A short upright member braces each front motor plate of a quadcopter to the central plate above it. Distances run along the member from the frame's apex, heights from the central plate's underside, in mm.

- Central plate: 2 thick, slot 7 × 2.2 at 7.5, M2 × 6 screw from above.
- Motor plate: 2 thick, underside at -19.25, same slot and screw at 61.2.
- A propeller sweeps over the member from 21 outward; the blades' lowest edge is about level with the central plate's underside.
- Three 1.7 wires are tied on the member's top edge near 22, in a bundle 3.6 high. With the tie they must stay clear of the blades.
- Axial load up to 25 N either way.
- 100 a year, for dry outdoor use.

The wires need 3.6 mm above the member and their tie another 1 mm, right where the blades begin to pass. A straight run between the two joints would leave them almost no room. The member therefore drops about 6 mm just after the first joint and then runs straight at 21°. Its top edge is about 8 mm below the blades where they first cross it, which leaves about 3 mm over the tie.

The load is small. The least section, under the outer joint's screw, is 1.7 × 2 mm, so 25 N gives 7 MPa of direct stress. But the load enters at the tabs, about 6 mm above the middle of that section. If the far tab takes all of it, bending adds 25 × 6 / 0.96 = 156 MPa. Together that is about 160 MPa, a third of the alloy's yield strength. The limb is 4 mm deep for stiffness, and the joints are at least 6 mm deep to hold the nut's window and the screw's tip.

It is laser-cut from 2 mm 7075-T6 and anodised black. Two tabs at each end enter the slots and locate the member; the screw between them only clamps.

CAD program (CadQuery, mm):

```python
"""Front short diagonal. x runs along it from the apex; y is the height over the ground, with the central plate's underside at 28.75."""

from math import cos, radians, tan
import cadquery as cq

MOUNT_GAP = 38.5  # front motor seat up to rear motor seat
PLATE = 2
BRACE_DEPTH = 6  # an upright plate at a joint
LIMB_DEPTH = 4  # an upright plate between its joints
FOOT = 3.5  # from the ground up to the lower edge of this member's outer joint
FRONT_UNDER = FOOT + BRACE_DEPTH
FRONT_TOP = FRONT_UNDER + PLATE
PROP_LEVEL = FRONT_TOP + MOUNT_GAP / 2
DECK_TOP = PROP_LEVEL  # the central plate
DECK_UNDER = DECK_TOP - PLATE
APEX_JOINT, SHORT_JOINT = 7.5, 61.2  # along a diagonal from its apex
TAB_SPAN, TAB_SUNK, TAB_LEAD_IN = 6.8, 0.2, 0.4  # the tabs end under the flat plate's face, so the screw's head bears on that
NUT_NECK, NUT_WINDOW, NUT_CORNER = 1.8, (4.1, 1.8), 0.1  # takes an ISO 4032 M2 nut, which bears over its whole width
JOINT_SCREW, TIP_ROOM = 6, 0.3  # tightened to 0.25 N m
SHOULDER = 4.6  # screw axis to the end of an upright plate
M2_CLEAR = 2.2
SHORT_KNEE, SHORT_FOOT, SHORT_SLOPE = 15.5, 50, 21  # a short diagonal's straight limb


def outline(corners):
    """An on-edge plate with a closed outline through corners (x, y, radius)."""
    plate = cq.Workplane("XY").polyline([corner[:2] for corner in corners]).close().extrude(PLATE / 2, both=True)
    for x, y, radius in corners:
        plate = plate.edges(cq.selectors.NearestToPointSelector((x, y, 0))).fillet(radius)
    return plate


def tab_pair(s, z):
    """Two tabs that stand on the plate's edge at a joint and enter the flat plate."""
    return (
        cq.Workplane("XY", origin=(s, z - 1, 0))
        .box(TAB_SPAN, 1 + PLATE - TAB_SUNK, PLATE, centered=(True, False, True))
        .edges("|Z and >Y")
        .fillet(TAB_LEAD_IN)
    )


def nut_window(s, z):
    """What the screw and the nut take out of an upright plate."""
    screw = (
        cq.Workplane("XY", origin=(s, z + PLATE, 0))
        .box(M2_CLEAR, 2 * (JOINT_SCREW + TIP_ROOM), 2 * PLATE)
        .edges("|Z")
        .fillet(0.4)
    )
    nut = (
        cq.Workplane("XY", origin=(s, z - NUT_NECK - NUT_WINDOW[1] / 2, 0))
        .box(*NUT_WINDOW, 2 * PLATE)
        .edges("|Z")
        .fillet(NUT_CORNER)
    )
    return screw.union(nut)


def short_limb(s, out=0):
    """Height of a short diagonal's straight limb, measured square to it from the edge that faces the propeller."""
    return FRONT_UNDER + (SHORT_FOOT - s) * tan(radians(SHORT_SLOPE)) - out / cos(radians(SHORT_SLOPE))


deck = DECK_UNDER
joints = [(APEX_JOINT, DECK_UNDER), (SHORT_JOINT, FRONT_UNDER)]

seat, start, tip = short_limb(SHORT_FOOT), APEX_JOINT - SHOULDER, SHORT_JOINT + SHOULDER
crest = SHORT_FOOT + (BRACE_DEPTH - LIMB_DEPTH / cos(radians(SHORT_SLOPE))) / tan(radians(SHORT_SLOPE))

result = outline([
    (start, deck, 0.3),
    (APEX_JOINT + SHOULDER + 0.4, deck, 0.6),
    (SHORT_KNEE, short_limb(SHORT_KNEE), 3),
    (SHORT_FOOT, seat, 10),
    (tip, seat, 0.3),
    (tip, seat - BRACE_DEPTH, 3),
    (crest, seat - BRACE_DEPTH, 15),
    (start + 1.5, short_limb(start + 1.5, LIMB_DEPTH), 5),
])
for s, z in joints:
    result = result.union(tab_pair(s, z)).cut(nut_window(s, z))
```
